The first gear of a steering servo sits on the motor's shaft and drives a brass wheel. Heights are from the motor's mounting face.

- Shaft: 1.5 mm, plain, ending at 3.4 mm. The motor's fixed boss ends at 1.4 mm.
- Wheel: 29 teeth, module 0.3, 20 degrees, profile shift -0.35, axis 5.85 mm away, face from 2.4 to 3.2 mm.
- Reduction in this mesh: 2.9.
- 25,000 rpm unloaded at 7.4 V, and 16 mN m at stall, in both directions, greased.
- It must not slip on the shaft, and goes on without heat or glue.
- 20,000 a year.

A reduction of 2.9 from 29 teeth means 10 teeth here. The centre distance is the standard one for 39 teeth, so the wheel's shift of -0.35 calls for +0.35 on the pinion. That also reduces undercut and leaves 0.49 mm of metal between tooth root and bore.

The tooth force is only 16 / 1.5 = 11 N, so free-cutting brass will do. It is turned from bar and hobbed, with no hardening.

The bore is 1.485 mm, a press of 0.015 on the shaft. The pinion is 1.8 mm long although the wheel's face is 0.8, which gives the press fit more length. It ends flush with the shaft and stays 0.2 clear of the motor's boss. A 0.2 chamfer at one end of the bore starts it on the shaft.

The model, in CadQuery:

```python
"""Motor pinion. Z = 0 is its outer end, 3.4 mm from the motor's mounting face, and +Z points to the motor."""

import math
import cadquery as cq

SMALL_LEAD_IN = 0.2
BACKLASH = 0.01  # taken off each gear's teeth
PRESSURE_ANGLE = 20
MODULE = 0.3  # the same as the wheel's
TEETH, SHIFT = 10, 0.35
SHAFT_PRESS = 0.015
MOTOR_SHAFT = 1.5
MOTOR_PINION_LOW, MOTOR_PINION_HIGH = 21.6, 23.4
PRESSURE = math.radians(PRESSURE_ANGLE)


def polar(radius, angle):
    return radius * math.cos(math.radians(angle)), radius * math.sin(math.radians(angle))


def involute(angle):
    return math.tan(angle) - angle


tip = MODULE * (TEETH + 2 + 2 * SHIFT) / 2
root = tip - 2.25 * MODULE
start = MODULE * TEETH / 2 * math.cos(PRESSURE)
middle = 180 / TEETH


def half_tooth(radius):
    """Half the angle that a tooth takes at that radius."""
    roll = math.acos(min(1, start / radius))
    tooth = MODULE * (math.pi / 2 + 2 * SHIFT * math.tan(PRESSURE)) - BACKLASH
    return math.degrees(tooth / (MODULE * TEETH) + involute(PRESSURE) - involute(roll))


def flank_point(radius, side):
    return polar(radius, middle + side * (middle - half_tooth(radius)))


thick = MOTOR_PINION_HIGH - MOTOR_PINION_LOW
hole = MOTOR_SHAFT - SHAFT_PRESS

low, high = [
    [flank_point(r, side) for r in (start, 0.6 * start + 0.4 * tip, tip + 0.01)] for side in (-1, 1)
]
gap = (
    cq.Workplane("XY")
    .moveTo(*flank_point(root, -1))
    .lineTo(*low[0])
    .threePointArc(low[1], low[2])
    .lineTo(*polar(tip + MODULE, middle))
    .lineTo(*high[2])
    .threePointArc(high[1], high[0])
    .lineTo(*flank_point(root, 1))
    .close()
    .extrude(thick)
    .val()
)
# All the gaps of an involute gear whose first tooth points along +X.
gaps = cq.Workplane("XY").polarArray(0, 0, 360, TEETH).eachpoint(lambda loc: gap.moved(loc))

result = (
    cq.Workplane("XY")
    .circle(tip)
    .circle(hole / 2)
    .extrude(thick)
    .faces(">Z")
    .edges(cq.selectors.RadiusNthSelector(0))
    .chamfer(SMALL_LEAD_IN)
    .cut(gaps)
)
```
